A draw die's blank holder clamps the rim of a 1,133 x 683 steel blank at z 445 with up to 400 kN, and slides 60 mm up around a fixed punch, 1,000 x 550, R45 (x/y/z from the centre of the die's base; ten a year; drawing oil). Its underside, z 215, rests on ten 60 mm blocks at ±632/±268, ±632/0, ±355/±428, with matching blocks on top from z 415, and takes twelve 50 mm cushion pins with M16 studs at ±100/±400, ±300/±400, ±700/±200. It runs on the punch's plates, 100 wide, faces at y ±285 (x ±300) and x ±510 (y ±130), z 260 to 384; 30 mm retainers at ±487/±440 stop it after 75 mm, and a 50 mm post at 200/400 reaches z 300. Guides of the upper die, 330 wide left and 340 right, enter at the ends between 20 mm plates; blank gauges bolt on at z 415, and rail brackets at ±365/±492/365.

This is a deep frame with many seats, made singly, so I choose a lost-foam casting in GJL-300, milled on raised pads.

- The clamping face is a plinth, 1,160 x 720, which holds the whole blank. It is hardened to 48 HRC and polished. Its opening clears the punch by 2.5 mm.
- Four grooves, 5 deep, take the upper die's beads along the four sides. They end in cones, which a countersink cuts.
- Eight scraped tracks run on the punch's plates with 0.1 mm of play, and reach from z 215 to 410 to stay engaged when lifted.
- Windows lighten the side walls, and their ribs widen over the side cushion pins, which bring 33 kN each.
- Notches open from above over the retainers, so a key reaches their screws.
- Heels at each end carry four of the guide plates in milled pockets. The rear left pocket is 10 mm shallower, which makes the 330 opening.
- Four 50 mm trunnions lift the holder alone.

CAD program (build123d, mm):

```python
"""Blank holder."""

from build123d import *

SLOT_X = 400
GRID = SLOT_X / 2  # pitch of the bolster's T-slots, and of its pin holes, which lie midway between them
KEY_AT = (200, 400)
KEY_HOLE = 70
EDGE_R = 5
CORE_R = 20
BASE_CHAMFER, CHAMFER = 3, 1  # cast round the bases, and milled on the cut edges that a hand meets
HOLDER_X, HOLDER_Y, HOLDER_BASE, DECK, SEAT = 670, 480, 215, 410, 415
END_X, GUIDE_FLOOR, HEEL_YS, STEP_Y, STEP_TOP, CORNER_TOP = 825, 250, (176, 265), 328, 380, 330
PAD = 5  # machined pads stand so far proud
WINDOW_XS, WINDOW_Y, WINDOW_ZS = [(-95, 95), (130, 335), (395, 635)], 345, (255, 362)
NOTCH_W = 60
TRUNNION_X, TRUNNION_Z, TRUNNION_D, TRUNNION_L, COLLAR_D, COLLAR_T = 758, 268, 50, 65, 90, 20
MOUNT_X, MOUNT_Y, MOUNT_W, MOUNT_Z = 365, 492, 60, 365  # bosses for the rail brackets
OPENING = 1040, 590, 65
HOLDER_CORES = [((570, 630), (115, 225), (HOLDER_BASE, WINDOW_ZS[1])), ((710, 790), (325, 440), (HOLDER_BASE, 285)),
                ((680, 790), (230, 295), (HOLDER_BASE, 340)), ((490, 620), (-60, 60), WINDOW_ZS), ((575, 635), (262, 400), WINDOW_ZS)]
FACE_L, FACE_W, FACE_GAP, FACE = 1160, 720, 2.5, 445
PLINTH_L, PLINTH_W, PLINTH_LIP = 1190, 790, 7
BEAD_X, BEAD_Y, BEAD_LENGTHS, BEAD_R, BEAD_DEPTH, SHOULDER_R = 524, 299, (894, 504), 6, 5, 3
RUN_OUT_D = 14  # each groove ends in a countersink's cone in place of a ball's round
BLANK_X, BLANK_Y, RELIEF_R = 567, 342, 8  # the gauges' faces stand here
PUNCH_L = 1000
PUNCH_W = 550
PUNCH_R = 45
BODY_INSET = 15
PLATE_T = 20
PLAY = 0.1
LEDGE_OUT, LEDGE_H = 14, 20  # each plate stands on a machined ledge
WEAR_W = 100
WEAR_Z = 322
WEAR_X = 300
WEAR_Y = 130
GUIDE_W, GUIDE_H, GUIDE_X, GUIDE_Z, HEEL_FACE = 140, 140, 752, 328, 190
HEEL_OFFSETS = 0, 10, 0, 0  # the rear left plate stands further in, so that the upper die enters one way round only
GUIDE_HOLES = [(x, y) for x in (-40, 40) for y in (-45, 40)]
BLOCK_PITCH = 30
BLOCK_BOSS = 70
END_BLOCK, SIDE_BLOCK = (632, 268), (355, 428)
CUSHION_D = 50
STUD_D = 16
STUD_L = 30
SPOOL_X = 487
SPOOL_Y = 440
SPOOL_HEAD = 44
SPOOL_HOLE = 34
SPOOL_SEAT = WINDOW_ZS[0] + PAD
END_GAUGE_Y = 122
END_GAUGE_W = 90
END_GAUGE_FOOT = 72
END_SLOT_AT = 48
END_SLOT_PITCH = 44
GAUGE_X = 422
FOOT_W = 68
FOOT_SLOT_AT = 52
FOOT_SLOT_PITCH = 43
GAUGE_PAD_Y = 465
BRACKET_PITCH = 40
METRIC = {6: (1, 10, 5, 6.6, 11), 8: (1.25, 13, 6, 9, 15), 10: (1.5, 16, 8, 11, 18), 12: (1.75, 18, 10, 13.5, 20), 16: (2, 24, 14, 17.5, 26)}
UP, DOWN = (Align.CENTER, Align.CENTER, Align.MIN), (Align.CENTER, Align.CENTER, Align.MAX)
SIDES = (-1, 1)


def four(x, y, z=0):
    """A place and its images in both centre lines."""
    return sorted({(sx * x, sy * y, z) for sx in SIDES for sy in SIDES})


def at_height(places, z):
    return [Pos(x, y, z) for x, y, _ in places]


def upright(x, y, z, nx, ny):
    """A seat on a wall that faces (nx, ny): local z out of the wall, local y up."""
    return Location(Plane((x, y, z), x_dir=(-ny, nx, 0), z_dir=(nx, ny, 0)))


def on(seats, points, lift=0):
    return [seat * Pos(x, y, lift) for seat in seats for x, y in points]


def pair(pitch):
    return [(-pitch / 2, 0), (pitch / 2, 0)]


def block_seats(z):
    ends = four(*END_BLOCK) + four(END_BLOCK[0], 0)
    return [p * Rot(Z=90) for p in at_height(ends, z)] + at_height(four(*SIDE_BLOCK), z)


def under(places, z):
    return [p * Rot(X=180) for p in at_height(places, z)]


SIDE_PIN_XS, SIDE_PIN_Y, END_PIN_X = (0.5 * GRID, 1.5 * GRID), 2 * GRID, 3.5 * GRID
CUSHION_PINS = [p for x in SIDE_PIN_XS for p in four(x, SIDE_PIN_Y)] + four(END_PIN_X, GRID)
SPOOLS = four(SPOOL_X, SPOOL_Y)
FACE_OPENING = PUNCH_L + 2 * FACE_GAP, PUNCH_W + 2 * FACE_GAP, PUNCH_R + FACE_GAP
GAUGE_PAD_XS = GAUGE_X - FOOT_W / 2 - 1, GAUGE_X + FOOT_W / 2 + 1
RELIEFS = [(x, y, FOOT_W + 12, 140) for x, y, _ in four(GAUGE_X, BLANK_Y + 66)] + [(s * (BLANK_X + 46), END_GAUGE_Y, 100, END_GAUGE_W + 12) for s in SIDES]
BEADS = [(Pos(x, y, FACE) * Rot(Z=90 * (y == 0)), BEAD_LENGTHS[y == 0] - RUN_OUT_D) for x, y, _ in four(0, BEAD_Y) + four(BEAD_X, 0)]
BEAD_ENDS = [end for place, run in BEADS for end in on([place], pair(run))]
WEAR_BACK = PUNCH_L / 2 - BODY_INSET + PAD, PUNCH_W / 2 - BODY_INSET + PAD
WEAR_SEATS = [upright(x, y, WEAR_Z, 0, y / abs(y)) for x, y, _ in four(WEAR_X, WEAR_BACK[1])]
WEAR_SEATS += [upright(x, y, WEAR_Z, x / abs(x), 0) for x, y, _ in four(WEAR_BACK[0], WEAR_Y)]
TRACK_W = WEAR_W + 20
TRACK_H = DECK - HOLDER_BASE
TRACKS = [seat * Pos(0, HOLDER_BASE + TRACK_H / 2 - WEAR_Z, PLATE_T + PLAY) * Rot(X=180) for seat in WEAR_SEATS]  # the holder's pads, which run on the wear plates
WALL_FACE, REBATE = HOLDER_X + 2 * PAD, (GUIDE_W + 10, GUIDE_H + 4)
HEEL_SEATS = [upright(x, y, GUIDE_Z, 0, -y / abs(y)) * Pos(Z=offset) for (x, y, _), offset in zip(four(GUIDE_X, HEEL_FACE), HEEL_OFFSETS)]
WALL_SEATS = [upright(s * WALL_FACE, 0, GUIDE_Z, s, 0) for s in SIDES]
GUIDE_SEATS = HEEL_SEATS + WALL_SEATS
END_GAUGES = [Pos(s * BLANK_X, END_GAUGE_Y, SEAT) * Rot(Z=90 - 90 * s) for s in SIDES]
END_SLOTS = [(END_SLOT_AT, s * END_SLOT_PITCH / 2) for s in SIDES]
SIDE_GAUGES = [Pos(x, y, SEAT) * Rot(Z=180 * (y < 0)) for x, y, _ in four(GAUGE_X, BLANK_Y)]
FOOT_SLOTS = [(s * FOOT_SLOT_PITCH / 2, FOOT_SLOT_AT) for s in SIDES]
MOUNTS = [upright(x, y, MOUNT_Z, 0, y / abs(y)) for x, y, _ in four(MOUNT_X, MOUNT_Y)]
BRACKET_HOLES = [(0, s * BRACKET_PITCH / 2) for s in SIDES]
HOLDER_TAPS = [(under(CUSHION_PINS, HOLDER_BASE), STUD_D, STUD_L + 4), (on(block_seats(SEAT), pair(BLOCK_PITCH)), 8, 20),
               (on(END_GAUGES, END_SLOTS) + on(SIDE_GAUGES, FOOT_SLOTS), 8, 20), (on(WALL_SEATS, GUIDE_HOLES), 12, 22),
               (on(MOUNTS, BRACKET_HOLES), 8, 18)]
HEEL_TAPS = [(on(HEEL_SEATS, GUIDE_HOLES), 12, 22)]


def bore(mouths, d, depth):
    with Locations(*mouths):
        Cylinder(d / 2, depth, align=DOWN, mode=Mode.SUBTRACT)


def drill_depth(size, depth):
    return depth + 2 * METRIC[size][0]


def tap(taps):
    for mouths, size, depth in taps:
        bore(mouths, size, depth)
        bore(mouths, size - METRIC[size][0], drill_depth(size, depth))


def box(xs, ys, zs, corner=0, mode=Mode.ADD):
    """A block between limits with its images in both centre lines; upright corners rounded."""
    with BuildPart() as one:
        Box(xs[1] - xs[0], ys[1] - ys[0], zs[1] - zs[0], align=UP)
        if corner:
            fillet(one.edges().filter_by(Axis.Z), corner)
    with Locations(*four(sum(xs) / 2, sum(ys) / 2, zs[0])):
        add(one.part, mode=mode)


def pads(seats, width, height, stock, thick=PAD):
    with Locations(*[seat * Pos(Z=stock) for seat in seats]):
        Box(width, height, thick + stock, align=DOWN)


def ledges(seats, width, height, stock):
    """A shoulder under each slide plate of that height."""
    with Locations(*[seat * Pos(0, stock - height / 2, LEDGE_OUT) for seat in seats]):
        Box(width, LEDGE_H + stock, LEDGE_OUT + 2 * PAD, align=(Align.CENTER, Align.MAX, Align.MAX))


def holder_casting(stock=0):
    """The holder before any hole is drilled; stock lies on the faces that are machined."""
    half = [(HOLDER_Y, HOLDER_BASE), (HOLDER_Y, CORNER_TOP), (STEP_Y, CORNER_TOP), (STEP_Y, STEP_TOP), (HEEL_YS[1], STEP_TOP),
            (HEEL_YS[1], DECK), (HEEL_YS[0], DECK), (HEEL_YS[0], GUIDE_FLOOR)]
    with BuildPart() as trunnion:
        Cylinder(TRUNNION_D / 2, TRUNNION_L, align=UP)
        with Locations((0, 0, TRUNNION_L)):
            Cylinder(COLLAR_D / 2, COLLAR_T, align=DOWN)
        fillet([e for e in trunnion.edges().filter_by(GeomType.CIRCLE) if e.center().Z > 1], EDGE_R - 1)
    with BuildPart() as holder:
        with BuildSketch(Plane.YZ):
            Polygon(*half, *[(-y, z) for y, z in half[::-1]], align=None)
        extrude(amount=END_X, both=True)
        box((-HOLDER_X, HOLDER_X), (-HOLDER_Y, HOLDER_Y), (HOLDER_BASE, DECK))
        fillet([e for e in holder.edges() if e.center().Z > HOLDER_BASE + 1], EDGE_R)
        chamfer(holder.faces().sort_by(Axis.Z)[0].edges(), BASE_CHAMFER)
        with Locations(*[upright(x, y, TRUNNION_Z, 0, y / abs(y)) for x, y, _ in four(TRUNNION_X, HOLDER_Y)]):
            add(trunnion.part)
        # Plinth that carries the face
        with BuildSketch(Plane.XY.offset(DECK)):
            Rectangle(PLINTH_L, PLINTH_W)
        with BuildSketch(Plane.XY.offset(FACE - PLINTH_LIP)):
            Rectangle(FACE_L, FACE_W)
        loft(ruled=True)
        box((-FACE_L / 2, FACE_L / 2), (-FACE_W / 2, FACE_W / 2), (FACE - PLINTH_LIP, FACE + stock))
        # Machined seats: gauges, balance blocks, storage blocks, guide plates, rail brackets
        box(GAUGE_PAD_XS, (BLANK_Y, GAUGE_PAD_Y), (DECK, SEAT + stock))
        with Locations(*[seat * Pos(END_GAUGE_FOOT / 2 + 2, 0, stock) for seat in END_GAUGES]):
            Box(END_GAUGE_FOOT + 4, END_GAUGE_W + 10, PAD + stock, align=DOWN)
        with Locations(*block_seats(DECK)):
            Cylinder(BLOCK_BOSS / 2, PAD + stock, align=UP)
        box((HOLDER_X + EDGE_R, END_X - EDGE_R), (STEP_Y + EDGE_R, HOLDER_Y - EDGE_R), (CORNER_TOP, CORNER_TOP + PAD + stock))
        pads(WALL_SEATS, GUIDE_W, GUIDE_H, stock, 2 * PAD)
        ledges(GUIDE_SEATS, GUIDE_W, GUIDE_H, stock)
        pads(MOUNTS, MOUNT_W, 2 * (DECK - MOUNT_Z), stock, MOUNT_Y - HOLDER_Y + EDGE_R)
        # Opening for the punch, with a pad for each wear plate
        with BuildSketch(Plane.XY.offset(HOLDER_BASE)):
            RectangleRounded(*OPENING)
        extrude(amount=SEAT - HOLDER_BASE, mode=Mode.SUBTRACT)
        with BuildSketch(Plane.XY.offset(SEAT)):
            RectangleRounded(FACE_OPENING[0] - 2 * stock, FACE_OPENING[1] - 2 * stock, FACE_OPENING[2])
        extrude(amount=FACE, mode=Mode.SUBTRACT)
        pads(TRACKS, TRACK_W, TRACK_H, stock, 3 * PAD)
        # Cored windows and pockets; notches over the retainers
        for xs in WINDOW_XS:
            box(xs, (WINDOW_Y, HOLDER_Y + CORE_R), WINDOW_ZS, 10, Mode.SUBTRACT)
        for x, (_, rib) in zip(SIDE_PIN_XS, WINDOW_XS):  # the ribs widen over the cushion pins
            box((x - CUSHION_D / 2, rib + CORE_R), (WINDOW_Y - CORE_R, SIDE_PIN_Y + CUSHION_D / 2), WINDOW_ZS, 10)
        bore([Pos(*KEY_AT, WINDOW_ZS[0])], KEY_HOLE, WINDOW_ZS[0] - HOLDER_BASE)
        for xs, ys, zs in HOLDER_CORES:
            box(xs, ys, zs, CORE_R, Mode.SUBTRACT)
        with BuildSketch(Plane.XY.offset(WINDOW_ZS[1])):
            with Locations(*four(SPOOL_X, HOLDER_Y + EDGE_R)):
                SlotCenterToCenter(2 * (HOLDER_Y + EDGE_R - SPOOL_Y), NOTCH_W, rotation=90)
        extrude(amount=DECK, mode=Mode.SUBTRACT)
        with Locations(*at_height(SPOOLS, WINDOW_ZS[0])):
            Cylinder(SPOOL_HEAD / 2 + 2, SPOOL_SEAT + stock - WINDOW_ZS[0], align=UP)
        if stock:
            extrude(holder.faces().group_by(Axis.Z)[0], stock)
    return holder.part


def bead_section():
    """A bead groove with its two shoulders, under a face at y = 0."""
    with BuildSketch() as section:
        Rectangle(3 * BEAD_R, 2 * BEAD_R, align=(Align.CENTER, Align.MIN))
        with Locations((0, BEAD_R - BEAD_DEPTH)):
            Circle(BEAD_R)
        fillet([v for v in section.vertices() if abs(v.X) < BEAD_R and abs(v.Y) < 1], SHOULDER_R)
    return section.sketch


with BuildPart() as holder:
    add(holder_casting())
    tops = [f for f in holder.faces().filter_by(Plane.XY) if round(f.center().Z) in (FACE, CORNER_TOP + PAD)]
    wall_pads = [e for e in holder.edges() if round(abs(e.center().X)) == WALL_FACE and round(e.center().Z) == GUIDE_Z + GUIDE_H / 2]
    chamfer([e for f in tops for e in f.outer_wire().edges()] + wall_pads, CHAMFER)
    for place, run in BEADS:
        with BuildSketch(Plane(place * Location(Plane.YZ))):
            add(bead_section())
        extrude(amount=run / 2, both=True, mode=Mode.SUBTRACT)
    with Locations(*BEAD_ENDS):
        Cone(0, RUN_OUT_D / 2, RUN_OUT_D / 2, align=DOWN, mode=Mode.SUBTRACT)
    with BuildSketch(Plane.XY.offset(SEAT)):
        for x, y, length, width in RELIEFS:
            with Locations((x, y)):
                RectangleRounded(length, width, RELIEF_R)
    extrude(amount=FACE - SEAT, mode=Mode.SUBTRACT)
    with BuildSketch(*[Plane(seat) for seat in HEEL_SEATS]), Locations((0, -GUIDE_H / 2)):
        Rectangle(*REBATE, align=(Align.CENTER, Align.MIN))
    extrude(amount=PLATE_T, mode=Mode.SUBTRACT)
    chamfer([e for e in holder.edges(Select.NEW).filter_by(Axis.Z) if abs(e.center().X) > END_X - 1], CHAMFER)
    bore(at_height(SPOOLS, SPOOL_SEAT), SPOOL_HOLE, SPOOL_SEAT - HOLDER_BASE)
    tap(HOLDER_TAPS + HEEL_TAPS)

result = holder.part
```
